This plate joins a rescue drone's six rotor arms and four legs (100 a year), on a shell floor that is flat within an octagon with corners (±70, −168), (±133, −100), (±133, 91), (±51, 138), radius 20, less 12 mm all round. From the centre (x across, y aft) come M4 screws 25 mm either side of each arm at radii 74 and 114, with arms every 60° from +x; M4 in 19 mm squares about (±101.6, ±70) for the legs; M3 at (±115, 48), (±115, −92), (±40, −148), (±62.7 and ±81.3, −126 and 38), (±20, ±88 and ±118) and every 60° from 30° at radius 47; and grommets of 14 mm at (0, −135) and (0, 66) and 34 mm centrally. A similar plate lies 50 mm above; an arm in its 59 mm saddles lifts 200 N at radius 800.

The arm's lift sets the thickness. Midway between the clamp rows the moment is 200 N × 706 mm = 141 N m. Two plates with their middles 52 mm apart carry it as 2.7 kN of push and pull. Across a saddle's 59 mm, less two screw holes, 2 mm of sheet sees 2,700 / (50 × 2) = 27 MPa.

That is low for 7075-T6, but the same sheet also takes the leg sockets' screws, so I keep 2 mm. Every feature is a through hole in a flat outline, so one laser program cuts it all and keeps the patterns true to each other. Anodising follows.

The outline follows the shell's octagon, set in 13.5 mm. That leaves 1.5 mm to where the floor begins to curve, so the plate lies flat. M4 holes are 4.5 mm and M3 holes 3.4 mm, which gives the many screws room to find their threads.

The part in CadQuery (millimetres):

```python
"""Lower plate."""

import math
import cadquery as cq

CLEAR = {2.5: 2.9, 3: 3.4, 4: 4.5, 5: 5.5}


def sin(angle):
    return math.sin(math.radians(angle))


def cos(angle):
    return math.cos(math.radians(angle))


def polar(r, angle):
    return r * cos(angle), r * sin(angle)


def pair(x, y):
    return [(x, y), (-x, y)]


def four(x, y):
    return [(x, y), (-x, y), (-x, -y), (x, -y)]


ARM_Z = 640
ARM_ANGLES = [60 * k for k in range(6)]
NOSE, FLANK, TAIL_Y, TAIL_FACET, CORNER_R = (70, 168), (133, 100), 138, 145, 20
PLATE_T = 2
PLATE_GAP = 50
LOWER_INSET = 13.5
CLAMP_R = (74, 114)
CLAMP_BOLT = 25
CANOPY_POSTS = pair(115, 48) + pair(115, -92)
SPACERS = CANOPY_POSTS + pair(40, -148)
LEAD_HOLE, BATTERY_HOLE = 14, 34
LEAD_HOLES = [(0, -135), (0, 66)]
FLOOR_Z = ARM_Z - PLATE_GAP / 2
BELLY_Z = FLOOR_Z - PLATE_T
PDB_HOLES = [polar(47, 30 + a) for a in ARM_ANGLES]
CONVERTER_Y = 103
CONVERTER_HOLES = [(20, 15), (-20, -15), (20, -15), (-20, 15)]
SKID_X = 330
SKID_Z = 18
SPLAY = 21
STRUT_Y = 70
SOCKET_SCREWS = four(9.5, 9.5)
LEG_L = (BELLY_Z - SKID_Z) / cos(SPLAY)
SOCKET_X = SKID_X - LEG_L * sin(SPLAY)
RAIL_X = 72
RAIL_SCREW_X = 9.3
RAIL_HANGERS = (-126, 38)


def body_plate(inset):
    (a, b), (c, d) = NOSE, FLANK
    half = [
        (a, -b),
        (c, -d),
        (c, (TAIL_FACET - c * cos(60)) / sin(60)),
        ((TAIL_FACET - TAIL_Y * sin(60)) / cos(60), TAIL_Y),
    ]
    return (
        cq.Workplane("XY")
        .polyline(half + [(-x, y) for x, y in reversed(half)])
        .close()
        .offset2D(-inset)
        .extrude(PLATE_T)
        .edges("|Z")
        .fillet(CORNER_R - inset)
    )


CLAMP_BOLTS = [
    (r * cos(a) - s * sin(a), r * sin(a) + s * cos(a))
    for a in ARM_ANGLES
    for r in CLAMP_R
    for s in (CLAMP_BOLT, -CLAMP_BOLT)
]
SOCKET_BOLTS = [(x + u, y + v) for x, y in four(SOCKET_X, STRUT_Y) for u, v in SOCKET_SCREWS]
RAIL_BOLTS = [(x + u, y) for y in RAIL_HANGERS for x in (RAIL_X, -RAIL_X) for u in (RAIL_SCREW_X, -RAIL_SCREW_X)]
BOARD_POSTS = PDB_HOLES + [(x, y + s * CONVERTER_Y) for s in (1, -1) for x, y in CONVERTER_HOLES]
FLOOR_HOLES = {
    CLEAR[3]: SPACERS + RAIL_BOLTS + BOARD_POSTS,
    LEAD_HOLE: LEAD_HOLES,
    BATTERY_HOLE: [(0, 0)],
    CLEAR[4]: CLAMP_BOLTS + SOCKET_BOLTS,
}

plate = body_plate(LOWER_INSET)
for d, points in FLOOR_HOLES.items():
    plate = plate.faces(">Z").workplane(origin=(0, 0, 0)).pushPoints(points).hole(d)

result = plate
```
